Moving seat of a counterbalance valve. Datum: the cartridge's shoulder, z outward.

- Slides in a hardened sleeve: bore 8.5 mm up to z -5, then 11.5 mm to the sleeve's end at z 4.5, where it rests. Pilot oil enters at the step. A sliding seal grips the smaller diameter at z -26.6.
- Valve-side oil surrounds it from z -25.1 to -15.5.
- A poppet closes it from the inner end: 120° cone, 7.9 mm across at z -31.2, stem 3.95 mm. Open flow area through the piston at least 28 mm² around a 3 mm stem waist.
- It must lift outward at 210 bar load pressure against 332 N of springs and drag. Pilot area three times the load area.
- Main spring, 15 mm outside and 9 inside, sits at z 5.8 and can go 0.95 mm slack; its chamber must vent to valve-side oil. A check spring, 5.8 mm outside, runs from z -13.6 to 8.9 round the stem. Its 7.5 mm retainer, with two flats 5.5 mm apart for the vent, starts there and stops on the piston's top, so that seat and poppet part by 1.6 mm at most.
- Stroke 2.3 mm, a million times; 4,000 a year.

The lifting load sets the seat. 332 N at 21 N/mm² needs 15.8 mm², and with an 8.48 mm piston that leaves a 7.2 mm seat. The step to 11.48 mm gives the pilot 47 mm², 2.98 times as much.

I turn it in free-cutting steel, case-harden it, and grind lands, seat and stem guide. Clearance in the sleeve is 0.02 mm, and shallow grooves in both lands spread the oil pressure evenly round them.

Inside, a 6.8 mm throat leaves 29 mm² round the stem, and four 4 mm holes let the flow out. The throat's wall is 0.84 mm, and 210 bar outside its inner end squeezes it with 21 × 8.48 / 2 / 0.84 = 106 N/mm².

A 6.2 mm pocket holds the check spring, and is wider than the retainer's flats are apart, so the spring chamber stays open to it when the retainer lands. A 1.2 mm hole vents it into a neck that overlaps the valve-side oil through the whole stroke. The 1.5 mm spigot keeps the slack main spring centred, and a tapered nose leads the piston into its seal.

CAD program (build123d, mm):

```python
"""Piston."""

from math import radians, tan
from build123d import *

POINT = 140
LAP_PLAY = 0.02
HEX_D = 25
SEAT_D, PISTON_D, STEP_D = 7.2, 8.5, 11.5
SEAT_Z = -31
SEAT_ANGLE = 60
SLEEVE_TOP = 4.5
PORT_2_Z = -22.8
PISTON_PORT_D = 4
PISTON_STEP_Z, FLANGE_D, SPRING_Z, PISTON_TOP, PISTON_NECK = -4, 14.5, 5.8, 7.3, (7.8, -19.5, -12)
BALANCE_GROOVES = [(d - 0.5, z, z + 0.5) for d, z in ((PISTON_D, -10.5), (PISTON_D, -8.5), (STEP_D, -1.5), (STEP_D, 0.5))]
THROAT_D, THROAT_Z, GUIDE_D, POCKET_D, POCKET_Z = 6.8, -20.6, 4, 6.2, -13.6
VENT_D, VENT_Z = 1.2, -12.8  # spring chamber to valve-side oil, by the neck, over the whole stroke
SPIGOT_D = 8.6


def cone(d, angle=POINT):
    """Height of a cone of that diameter and included angle."""
    return d / 2 / tan(radians(angle / 2))


PISTON = [(PISTON_D - 0.6, SEAT_Z), (PISTON_D - LAP_PLAY, SEAT_Z + 1), (PISTON_D - LAP_PLAY, PISTON_STEP_Z),
          (STEP_D - LAP_PLAY, PISTON_STEP_Z), (STEP_D - LAP_PLAY, SLEEVE_TOP), (FLANGE_D, SLEEVE_TOP)]
PISTON_SPIGOT = [(FLANGE_D, SPRING_Z), (SPIGOT_D, SPRING_Z), (SPIGOT_D, PISTON_TOP - 0.3), (SPIGOT_D - 0.6, PISTON_TOP)]
SEAT = [(SEAT_D, SEAT_Z), (THROAT_D, SEAT_Z + cone(SEAT_D - THROAT_D, SEAT_ANGLE))]


def section(outline):
    """Half section between a turned outline and the axis."""
    with BuildSketch(Plane.XZ) as half:
        Polygon((0, outline[0][1]), *[(d / 2, z) for d, z in outline], (0, outline[-1][1]), align=None)
    return half.sketch


def band(d, z0, z1, to_d=HEX_D):
    """Half section of a groove or ring between two diameters."""
    with BuildSketch(Plane.XZ) as half:
        with Locations(((d + to_d) / 4, (z0 + z1) / 2)):
            Rectangle(abs(to_d - d) / 2, z1 - z0)
    return half.sketch


def drill(d, deep, lead=0, point=POINT):
    """What a drill takes along -z, from lead above the origin."""
    with BuildPart() as hole:
        revolve(section([(0.01, -deep - cone(d, point)), (d, -deep), (d, lead)]), Axis.Z)
    return hole.part


def radial(z, count):
    """Places for cross holes that run from the axis outward."""
    return [Rot(0, 0, k * 360 / count) * Pos(0, 0, z) * Rot(0, -90, 0) for k in range(count)]


with BuildPart() as piston:
    revolve(section(PISTON + PISTON_SPIGOT), Axis.Z)
    for groove in PISTON_NECK, *BALANCE_GROOVES:
        revolve(band(*groove), Axis.Z, mode=Mode.SUBTRACT)
    revolve(section(SEAT + [(THROAT_D, THROAT_Z), (GUIDE_D, THROAT_Z + cone(THROAT_D - GUIDE_D))]), Axis.Z, mode=Mode.SUBTRACT)
    with Locations((0, 0, PISTON_TOP)):
        CounterBoreHole(GUIDE_D / 2, POCKET_D / 2, PISTON_TOP - POCKET_Z)
    for d, places in (PISTON_PORT_D, radial(PORT_2_Z, 4)), (VENT_D, radial(VENT_Z, 1)):
        with Locations(*places):
            add(drill(d, PISTON_D), mode=Mode.SUBTRACT)

result = piston.part
```
